This plate closes the force loop at the bottom of a 60 t press. Datum: the press axis on the plate's top face.

A cylinder foot, 250 mm square, stands on the middle and pushes down with up to 611 kN, about two million times a year, through a barrel ring of 156 mm mean diameter. It is held by four M16 screws at ±105, ±105, which reach 25 mm into the plate, and located by two 12 mm dowels at (105, 60) and (-105, -60).

Four columns at ±180, ±195 pull up with 153 kN each. Their 85 mm shoulders rest on the top face, and their 60.45 mm shanks pass through. Under the plate each carries a washer and nut, 100 mm across and 46 mm high together. Fork tines may pass anywhere under the plate, 87 mm below the datum, and nothing may touch them.

The plate is lowered by crane through an opening of 500 x 526 mm. 60 a year.

The plate is a short, thick beam: pushed down in the middle, held up at four corners. Half the load at each pair of columns, 305 kN, acts about 145 mm outside the load's centre, which makes 44 kN m. Across a section 490 mm wide and 75 mm thick that is 96 MPa, comfortable for S355 under pulsing load.

I flame-cut it from 80 mm plate and mill both faces to 75. At sixty a year a casting would need a pattern and gain nothing. The outline is 490 x 520 mm with 30 mm corners, so it passes the opening.

The nuts must stay clear of the forks. With 46 mm of washer and nut, their seat can lie at most 41 mm below the top. So each column gets a pocket 104 mm wide and 35 mm deep from below, which leaves a 40 mm roof to pull on.

The column bores are 60.5 mm with a lead-in at the top. Four M12 threads on top take lifting eyes, as the plate weighs nearly 140 kg.

The part in build123d (millimetres):

```python
"""Base plate. Heights count up from its underside; the brief's datum, the top face, lies at z = 75."""

from build123d import *

UP = (0, 0, 1)
DOWN = (0, 0, -1)
SIDES = (-1, 1)


def level(points, z):
    return [(x, y, z) for x, y in points]


PITCH = {3: 0.5, 4: 0.7, 5: 0.8, 6: 1, 8: 1.25, 10: 1.5, 12: 1.75, 16: 2, 24: 3}
LEAD_IN = 1.5
LIFT_THREAD, LIFT_DEPTH = 12, 24  # for eye bolts
COLUMN_X, COLUMN_Y = 180, 195
COLUMNS = [(i * COLUMN_X, j * COLUMN_Y) for j in SIDES for i in SIDES]
SLAB_W, SLAB_D = 490, 520
BASE_PLATE_T = 75
NUT_POCKET_D = 104
NUT_POCKET_H = 35
SLAB_EYES = [(i * 215, j * 75) for i in SIDES for j in SIDES]
COLUMN_SEAT_D = 60.5
FOOT_BOLTS = [(i * 105, j * 105) for i in SIDES for j in SIDES]
FOOT_DOWELS = [(105, 60), (-105, -60)]
DOWEL_D = 12


def facing(point, way, x_dir=None):
    """A place whose z axis points along way."""
    return Location(Plane(point, x_dir=x_dir, z_dir=way))


def slab(w, d, zs, r=0, at=(0, 0), mode=Mode.ADD):
    with BuildSketch(Plane.XY.offset(min(zs))) as outline, Locations(at):
        RectangleRounded(w, d, r) if r else Rectangle(w, d)
    extrude(outline.sketch, abs(zs[1] - zs[0]), mode=mode)


def boss(d, starts, way, length, mode=Mode.ADD):
    with Locations(*[facing(start, way) for start in starts]):
        Cylinder(d / 2, length, align=(Align.CENTER, Align.CENTER, Align.MIN), mode=mode)


def bore(d, starts, way, depth):
    boss(d, starts, way, depth, Mode.SUBTRACT)


def drill(d, starts, way, depth):
    """Blind holes that end in the drill's point."""
    with BuildPart() as tool:
        turned([(0, 0), (d, 0), (d, depth), (0, depth + 0.3 * d)])
    with Locations(*[facing(start, way) for start in starts]):
        add(tool.part, mode=Mode.SUBTRACT)


def core_drill(d, pitch):
    """The stock drill for a tapped hole."""
    return round(d - pitch + 0.01, 1) if d - pitch < 13 else int(2 * (d - pitch)) / 2


def tap(d, starts, way, depth, pitch=None):
    """Blind threads, with three pitches of core hole below them."""
    pitch = pitch or PITCH[d]
    drill(core_drill(d, pitch), starts, way, depth + 3 * pitch)
    bore(d, starts, way, depth)


def taps(rows):
    for row in rows:
        tap(*row)


def lifting_threads(points, z):
    return (LIFT_THREAD, level(points, z), DOWN, LIFT_DEPTH)


def seats(d, points, height, lead_in=LEAD_IN):
    """Bores through a slab on z = 0, with a lead-in at both mouths."""
    with BuildPart() as tool:
        turned([(0, 0), (d + 2 * lead_in, 0), (d, lead_in), (d, height - lead_in), (d + 2 * lead_in, height), (0, height)])
    with Locations(*points):
        add(tool.part, mode=Mode.SUBTRACT)


def turned(profile, base=0, mode=Mode.ADD):
    """Revolves (diameter, height) points about z; heights count from base."""
    with BuildSketch(Plane.XZ) as section:
        with BuildLine():
            Polyline(*[(d / 2, z - base) for d, z in profile], close=True)
        make_face()
    revolve(section.sketch, Axis.Z, mode=mode)


BASE_PLATE_THREADS = [(16, level(FOOT_BOLTS, BASE_PLATE_T), DOWN, 30), lifting_threads(SLAB_EYES, BASE_PLATE_T)]

with BuildPart() as part:
    slab(SLAB_W, SLAB_D, (0, BASE_PLATE_T), 30)
    seats(COLUMN_SEAT_D, COLUMNS, BASE_PLATE_T)
    bore(NUT_POCKET_D, level(COLUMNS, 0), UP, NUT_POCKET_H)
    taps(BASE_PLATE_THREADS)
    bore(DOWEL_D, level(FOOT_DOWELS, 0), UP, BASE_PLATE_T)

result = part.part
```
